Along the rear of the transformer's upper clamp runs the neutral, from the star point's link to the customer's cable. Size it for 1,443 A, and for 24 kA over 2 s.

Positions are from the core's middle, seen from the front. The cable end is at the frame's left end, 800 mm out. It must be a standard 100 mm bar end: four M12, 20 and 60 mm from the end and 50 mm across.

Three insulators carry the bar, at 620 and 350 mm left and 350 mm right. Each has two M12 threads, 68 mm apart, one above the other about the bar's middle height. Their faces are shimmed into one plane.

The link comes down on the bar's rear face at 190 mm right. It is stiff, 75 mm wide, with two M12 bolts 50 mm apart in height. Allow it 4 mm of error along the bar and 2 mm in height. The room is dry. We need 300 bars a year.

The cable end, the insulators and the link all meet one plane, so a straight flat bar does it. The standard end fixes the width at 100 mm, and I keep that width throughout.

At 8 mm thick the bar has 800 mm², or 1.8 A/mm². The current also has to pass two of the insulators, where a pair of 13.5 mm holes leaves (100 − 27) x 8 = 584 mm². That gives 2.5 A/mm² in service and 41 A/mm² in a fault.

It is 1,190 mm long: from the frame's left end to 40 mm past the right-hand insulator, enough to hold metal round the last bolts.

The insulators' holes are round, because these bolts place the bar. The link's two holes are slots, 20 x 16 mm, lying along the bar. They give an M12 bolt 4 mm each way lengthwise and 2 mm in height, so the stiff link can be bolted up without pulling on the insulators.

It is laser-cut from copper plate, holes included, and tinned for the cable's and the link's contact faces.

CAD program (OpenSCAD, mm):

```openscad
// Neutral bar, laid flat: x runs from the core's middle, and y is the height from the bar's middle.

$fn = 96;

CLEAR_M12 = 13.5;  // clearance hole
CLAMP_L = 1600;
BAR_X = 350;
BAR_BOLTS_Z = [1204, 1272];
BAR_SLOT = [20, 16];
BAR_END = [20, 60];  // holes of a standard bar end, from its end
NEUTRAL_W = 100;
NEUTRAL_T = 8;
NEUTRAL_R = 4;
NEUTRAL_X0 = -CLAMP_L / 2;  // its cable leaves here, at the frame's left end
NEUTRAL_X1 = 390;
NEUTRAL_BOLT_Z = 25;
NEUTRAL_POSTS_X = [-620, -BAR_X, BAR_X];
STAR_X = 190;

eps = 0.01;

module rectangle_rounded(size, r) {
    offset(r) offset(delta = -r) square(size, center = true);
}

module slot_overall(length, width) {
    hull()
        for (side = [-1, 1])
            translate([side * (length - width) / 2, 0]) circle(d = width);
}

// Two of the children, spaced across the bar
module pair(x, spacing) {
    for (side = [-1, 1])
        translate([x, side * spacing / 2]) children();
}

module neutral_bar() {
    difference() {
        linear_extrude(NEUTRAL_T)
            translate([(NEUTRAL_X0 + NEUTRAL_X1) / 2, 0])
                rectangle_rounded([NEUTRAL_X1 - NEUTRAL_X0, NEUTRAL_W], NEUTRAL_R);

        translate([0, 0, -eps]) linear_extrude(NEUTRAL_T + 2 * eps) {
            // A bar end 100 for the neutral cable
            for (back = BAR_END)
                pair(NEUTRAL_X0 + back, 2 * NEUTRAL_BOLT_Z) circle(d = CLEAR_M12);
            for (x = NEUTRAL_POSTS_X)
                pair(x, BAR_BOLTS_Z[1] - BAR_BOLTS_Z[0]) circle(d = CLEAR_M12);
            pair(STAR_X, 2 * NEUTRAL_BOLT_Z) slot_overall(BAR_SLOT[0], BAR_SLOT[1]);
        }
    }
}

neutral_bar();
```
